Two stepper motors stick out of the open front of a camera robot's neck, and this cover keeps drips and fingers off them; 20 are needed a year. Measured from the neck's front face and foot, the face is 132 mm wide and 126 high with M3 threads 59 mm to each side at heights 7 and 117; the motors, 42 mm square, reach 33.5 mm out, centred 26 mm to one side at height 34 and 26 mm to the other at height 54. The head tilts about an axis 38 mm behind the face at height 80, and its underside, 63 mm above that axis but 70 mm from 24 to 92 mm ahead of it, leans forward over the cover by up to 32 degrees; the tilt drive stops and backs off when something holds the head. The neck's opening is 104 mm wide and runs from height 8 to 122; a 1.5 mm foam gasket round it must be squeezed to 1 mm.

The tilting head shapes this cover. A plain box over the motors, 37 mm deep with its top at height 122, would put its upper corner 75 × sin 32° + 42 × cos 32° = 75 mm out toward a head that is only 70 away there. So the top slopes: at full depth it is only 96 mm high, and that corner reaches 53 mm. The closest point is then the flange's top edge, with 3.7 mm left. Ahead of it the slope keeps 14 mm under the higher part of the head; a thicker finger is squeezed there until the drive backs off.

The bulge is 126 mm wide with a 2.2 mm wall, which leaves 1.3 mm behind the motors. Its edges are rounded by 5 mm. At the four corners it is notched back, so a screwdriver reaches the screws straight on.

The flange is 2.5 mm thick and presses the gasket on the neck in a band 5 mm wide at the sides, 4 at the foot and only 2 at the top. Under each screw a 6 mm pad, 1 mm high, meets the neck, so the foam is squeezed to 1 mm however hard the screws are driven.

Slope, notches and pads in one thin shell suit sintered PA12 at this number. It is filled and painted.

CAD program (CadQuery, mm):

```python
"""Motor cover. The neck's front face lies at y = 38 and its foot at z = 572; +Y points out of the neck. The tilt axis is at y = 0, z = 652."""

import math
import cadquery as cq

GASKET_GAP = 1
TILT_Z = 652
NECK_HALF = 66
NECK_DEPTH = 38
NECK_Z = 572
NECK_TOP = 698
COVER_Y, COVER_FLANGE, COVER_PAD, COVER_WALL = NECK_DEPTH + GASKET_GAP, 2.5, 6, 2.2
NECK_SCREWS = [(x, z) for x in (-59, 59) for z in (579, 689)]
NECK_BULGE = 75
CLEAR = {3: 3.4, 4: 4.5, 5: 5.5, 6: 6.6}


def block(xs, ys, zs):
    (x0, x1), (y0, y1), (z0, z1) = sorted(xs), sorted(ys), sorted(zs)
    return cq.Workplane("XY").box(x1 - x0, y1 - y0, z1 - z0, centered=False).translate((x0, y0, z0))


COVER_SIZE, COVER_Z = (2 * NECK_HALF, NECK_TOP - 2 - NECK_Z), (NECK_Z + NECK_TOP - 2) / 2


def cover_slab(size, depth):
    """A rounded rectangle on the neck's open side, drawn out toward +Y."""
    width, height, radius = size
    return (
        cq.Workplane("XZ", origin=(0, COVER_Y, COVER_Z))
        .rect(width, height)
        .extrude(-depth)
        .edges("|Y")
        .fillet(radius)
    )


def screw_rods(diameter, length):
    return (
        cq.Workplane("XZ", origin=(0, NECK_DEPTH, 0))
        .pushPoints(NECK_SCREWS)
        .circle(diameter / 2)
        .extrude(-length)
    )


def screw_pads():
    """They set the gasket's squeeze"""
    return screw_rods(COVER_PAD, GASKET_GAP)


def motor_bulge(wall):
    body = (
        cq.Workplane("YZ", origin=(wall + 3 - NECK_HALF, 0, 0))
        .polyline([
            (COVER_Y + 1 - wall, NECK_Z + 2 + wall),
            (NECK_BULGE - wall, NECK_Z + 3 + wall),
            (NECK_BULGE - wall, 668 - wall / 2),
            (COVER_Y + 1 - wall, NECK_TOP - 4 - wall / 2),
        ])
        .close()
        .extrude(2 * (NECK_HALF - 3 - wall))
        .edges()
        .filter(lambda e: e.Center().y > COVER_Y + 4)
        .fillet(5 - wall)
    )
    for x, z in NECK_SCREWS:
        up = math.copysign(1, z - TILT_Z)
        body = body.cut(block((x - math.copysign(4.5 + wall, x), 2 * x), (0, 100), (z - up * (4.5 + wall), z + up * 20)))
    return body


def make_motor_cover():
    """A flanged cover with its corners notched for the screws; it lies toward +Y."""
    return (
        cover_slab((*COVER_SIZE, 5), COVER_FLANGE)
        .union(motor_bulge(0))
        .cut(motor_bulge(COVER_WALL))
        .union(screw_pads())
        .cut(screw_rods(CLEAR[3], 4))
    )


result = make_motor_cover()
```
